- Half of a crawler's lower track roller, split at its middle plane, which is the datum. It turns on a fixed 40 mm shaft in oil.
- Chain: the rail runs from 34 to 71 mm out. Pin ends beside it reach 74 mm out and lie 24 mm beyond the rail's running face. The roller must keep the rail from wandering sideways.
- The other half has a socket of 72 mm bore, 4.5 mm deep.
- Bush: 48 mm seat, 46 mm long, with a flange 57 mm across at its outer end.
- Face seal 60 × 74 × 21: housing 78 mm across, 11 mm deep, with a 10° ramp. Its running faces meet 75 mm out.
- A fixed collar, 88 mm across, reaches in to 76 mm.
- Load: 60 kN on the whole roller when one track stands on a stone.
- Abrasive mud. 2,400 a year.

Splitting the roller opens its middle, so that an oil room 66 mm across can be turned between the bushes. I use 42CrMo4, since the tread must be hardened against grit.

The tread has a radius of 56 mm and runs from 31 to 74 mm out, 3 mm past the rail on both sides. Outside it a flange stands 11 mm higher, which guides the rail and still clears the pin ends by 13.

A spigot 4 mm long, with 0.06 mm of play in the socket, centres the halves for welding. The waist is 84 mm across, with a 4 mm groove for the weld. Each rail presses 12.5 mm outside the middle of the bush's seat, so 30 kN bends the joint with 375 N m. Over the weld's ring that is 20 MPa.

At the outer end a recess of 90 mm bore surrounds the collar with a 1 mm gap, which keeps coarse mud off the seal. The bush's seat and the floor that takes its flange are ground after hardening.

The part in build123d (millimetres):

```python
"""Roller spigot half."""

from math import radians, tan
from build123d import *

RUNNING = 0.06
LEAD_IN, BREAK = 1, 0.5  # chamfers at shaft ends and bores, and at narrow shoulders
SEAL_GAP, SEAL_DEPTH, SEAL_ROOM, SEAL_ENTRY, SEAL_LIP, SEAL_LIP_L, SEAL_LAND, SEAL_RAMP = 2, 11, 9, 0.8, 0.4, 1.5, 1, 10
BUSH_FLANGE_W = 4.5
BOSS_PLAY = 3
ROLLER_R, ROLLER_FLANGE_R, ROLLER_WAIST_R, ROLLER_HALF, TREAD_IN, TREAD_OUT = 56, 67, 42, 87, 31, 74
ROLLER_BUSH_D = 48
ROLLER_SEAL_AT = 75
OIL_ROOM_D, OIL_ROOM_HALF, WAIST_SPIGOT_D, WAIST_SPIGOT_L, WELD_GROOVE = 66, 16, 72, 4, 4
NOSE_D = 88


def turned(profile):
    """The half section of a round piece about z, from (radius, z) corners."""
    with BuildSketch(Plane.XZ) as section:
        Polygon(*profile, align=None)
    return section.sketch


def thrust_d(seat):
    """Across the bush's flange, and across the boss of the fixed collar that it runs on."""
    return seat + 2 * BUSH_FLANGE_W


def seal_bore(seat):
    return thrust_d(seat) + BOSS_PLAY


def seal_housing(seat, faces, way=1):
    """From the mouth to the floor of a housing that opens toward way; the seal's lapped faces meet at z = faces."""
    r, back = seal_bore(seat) / 2 + SEAL_ROOM, SEAL_LIP_L + SEAL_LAND
    corners = [(r - SEAL_LIP + SEAL_ENTRY, 0), (r - SEAL_LIP, SEAL_ENTRY), (r - SEAL_LIP, SEAL_LIP_L), (r, SEAL_LIP_L), (r, back), (r - (SEAL_DEPTH - back) * tan(radians(SEAL_RAMP)), SEAL_DEPTH)]
    return [(x, faces - way * (SEAL_GAP / 2 + depth)) for x, depth in corners]


def shell_mouth(seat, faces):
    """The seal's housing in the roller, its floor, on which the bush's flange lies, and the lead-in of the bush's seat."""
    housing = seal_housing(seat, faces)
    floor = housing[-1][1]
    return housing + [(seat / 2 + LEAD_IN, floor), (seat / 2, floor - LEAD_IN)]


ROLLER_OUTSIDE = [(ROLLER_WAIST_R - WELD_GROOVE, 0), (ROLLER_WAIST_R, WELD_GROOVE), (ROLLER_WAIST_R, TREAD_IN - 9), (ROLLER_R, TREAD_IN), (ROLLER_R, TREAD_OUT),
                  (ROLLER_FLANGE_R, TREAD_OUT + 4), (ROLLER_FLANGE_R, ROLLER_HALF - 2), (ROLLER_FLANGE_R - 2, ROLLER_HALF)]
ROLLER_MOUTH = [(NOSE_D / 2 + 1, ROLLER_HALF), (NOSE_D / 2 + 1, ROLLER_SEAL_AT - SEAL_GAP / 2), *shell_mouth(ROLLER_BUSH_D, ROLLER_SEAL_AT)]
ROLLER_OIL_ROOM = [(ROLLER_BUSH_D / 2, OIL_ROOM_HALF), (OIL_ROOM_D / 2, OIL_ROOM_HALF)]
WAIST_SPIGOT_R = (WAIST_SPIGOT_D - RUNNING) / 2
WAIST_SPIGOT = [(OIL_ROOM_D / 2, -WAIST_SPIGOT_L), (WAIST_SPIGOT_R - BREAK, -WAIST_SPIGOT_L), (WAIST_SPIGOT_R, BREAK - WAIST_SPIGOT_L), (WAIST_SPIGOT_R, 0)]
waist = WAIST_SPIGOT

with BuildPart() as half:
    revolve(turned(ROLLER_OUTSIDE + ROLLER_MOUTH + ROLLER_OIL_ROOM + waist), Axis.Z)

result = half.part
```
